Design the mount that grips a probe holder's shank and keeps its driven guard apart from the earthed arm.

- Datum: the pitch axis, where it meets this part's rear face. x runs forward along the axis, y sideways, z up, in mm.
- Rear: the part turns on this axis and is clamped by an M2.5 screw in a headed brass insert, 4 across without its knurl and 6.3 long, with a 5.5 rim. The knurl is melted into the part.
- Shank: 3.175 across, along y at x 5.8, z −16.8. It enters at y −20 and reaches y −9.5.
- Clamp: a brass barrel, 5 across and 9 long, lies along x at y −14, z −16.8. The shank passes through it. Its thumbscrew has an 8 mm head at the rear.
- Guard to pitch joint: at least 10^11 ohms at 200 V. The bare thumbscrew carries this voltage too, so 200 V is only for use inside the station's interlocked box. On an open bench the limit is 40 V.
- A cable pulls with 1.5 N in any direction at y −32, z −6.
- Wiped with isopropanol, 15–35 °C. Yearly need: 500.

Shank, barrel and thumbscrew all carry guard voltage, so everything between them and the pitch joint must insulate. PEI does this and withstands isopropanol. It is milled and polished.

The part is an L, 9 mm thick. A post 10 mm wide comes down from the pitch axis, and a toe reaches sideways to y −20 for the shank. From the thumbscrew's head to the insert's rim this leaves √(14² + 16.8²) − 4 − 2.75 = 15.1 mm in a straight line, partly through air. Over the PEI, round the inside corner, the way is longer. Straight below the joint it would be only 10 mm. The resistance is still to be tested.

The socket is reamed to 3.25 mm. The barrel sits in a 5.05 mm cross hole and takes the clamping force, so the plastic doesn't creep and loosen the grip.

That hole leaves 8.4 − 5.05 = 3.35 mm of the toe's height. A cable pull along x, 18 mm away, bends it with 1.5·18/(3.35·9²/6) = 0.6 MPa. A 1.6 mm radius eases the inside corner.

CAD program (CadQuery, mm):

```python
"""Holder insulator."""

import cadquery as cq

INSERT_D = 4
BRIM_D = 5.5
BRIM_T = 0.6
PROUD = 0.1
RUN_FIT = 0.05
AMBER_W = 10
POST_T, POST_H, POST_TOP, TOE_L, TOE_H, TOE_R = 9, 25.4, 4.2, 25, 8.4, 1.6
SOCKET_Z, CLAMP_Y = -16.8, -14
SOCKET_D, SOCKET_X = 3.25, 5.8  # takes a 1/8 inch probe holder shank
BARREL_D = 5  # the shank passes through it, so that the thumbscrew's force stays in brass


def near(y):
    return cq.Workplane("XZ", origin=(0, y, 0))


def rear(x):
    return cq.Workplane(cq.Plane(origin=(x, 0, 0), xDir=(0, -1, 0), normal=(-1, 0, 0)))


BACK, FRONT, TOE = AMBER_W / 2, -AMBER_W / 2, AMBER_W / 2 - TOE_L
BOTTOM = POST_TOP - POST_H

side = [
    (TOE, BOTTOM),
    (BACK, BOTTOM),
    (BACK, POST_TOP),
    (FRONT, POST_TOP),
    (FRONT, BOTTOM + TOE_H),
    (TOE, BOTTOM + TOE_H),
]

post = (
    cq.Workplane("YZ")
    .polyline(side)
    .close()
    .extrude(POST_T)
    .edges(cq.selectors.NearestToPointSelector((POST_T / 2, FRONT, BOTTOM + TOE_H)))
    .fillet(TOE_R)
)

post = (
    post.copyWorkplane(rear(0))
    .pushPoints([(0, 0)])
    .cboreHole(INSERT_D, BRIM_D + 0.1, BRIM_T - PROUD)
    .pushPoints([(-CLAMP_Y, SOCKET_Z)])
    .hole(BARREL_D + RUN_FIT)
    .copyWorkplane(near(TOE))
    .pushPoints([(SOCKET_X, SOCKET_Z)])
    .hole(SOCKET_D)
)

result = post
```
